- Purpose: the end stop on which a robot's swinging front bumper lands after its switches have tripped.
- Datum: the middle of the body's front wall, at the foot of the rail that backs the wall from there upward; mm.
- The bumper's flat steel plate hangs 6.5 in front of the wall, from a pivot 44 above the datum.
- Two 16 mm tubes end flush in the plate's rear face at ±34 across, 4 up.
- Springs pass the wall in 15 mm holes at ±52 across, 11 up.
- Switches act at 11 up, open after 1 of travel and bottom at 6.
- The lower bumper rail, 150 below the datum, needs at least 15 of stroke.
- Load: up to 4.3 kN if the drives stall against an obstacle.
- Rain, sun and frost.
- 200 needed a year.

Thickness is the real decision, because it sets the bumper's swing. A 2.5 mm pad leaves 4 mm in front of the plate. The plate meets the pad's lower edge first, 44 mm below the pivot, so the bumper turns by about 4 / 44 rad, or 5.2°. That pushes the switches in by 3 mm: well past their 1 mm trip point, and 3 mm short of bottoming. The lower rail moves about 18 mm.

The pad is 48 mm wide, so its edges at ±24 land on flat plate, about 2 mm short of the tube ends and their joints. It is 24 mm high and starts at the rail's foot, so the rail and not the bare wall takes the blow. The plate lands tilted, so it never bears on the whole pad: with the lower edge squeezed to half its thickness, the plate has turned by 5.25 / 44 rad and touches only the lowest 10.5 mm. At 4.3 kN the mean pressure there is about 8.6 MPa, and more at the edge itself. Even if the pad were crushed flat, the wall would stop the plate with the switches in by at most 4.9 mm, still short of bottoming.

EPDM stands weather and ozone. A steel-rule die cuts the outline, with 4 mm corners, from sheet; no mould is needed.

CAD program (FreeCAD, mm):

```python
"""Front pad. x runs across, y up and z outward from the wall's face; the brief's datum is at y = 334."""

import FreeCAD as App
import Part
from FreeCAD import Vector

FRONT_PAD_T = 2.5
BUMPER_PAD_HALF = 24
BUMPER_PAD_Z = (334, 358)


def both(half):
    return -half, half


def slab(x, y, z, radius):
    """A block with its upright edges rounded."""
    block = Part.makeBox(x[1] - x[0], y[1] - y[0], z[1] - z[0], Vector(x[0], y[0], z[0]))
    upright = [e for e in block.Edges if e.BoundBox.ZLength > (z[1] - z[0]) / 2]
    return block.makeFillet(radius, upright)


t = FRONT_PAD_T

pad = slab(both(BUMPER_PAD_HALF), BUMPER_PAD_Z, (0, t), 4)

result = pad
Part.show(result)
```
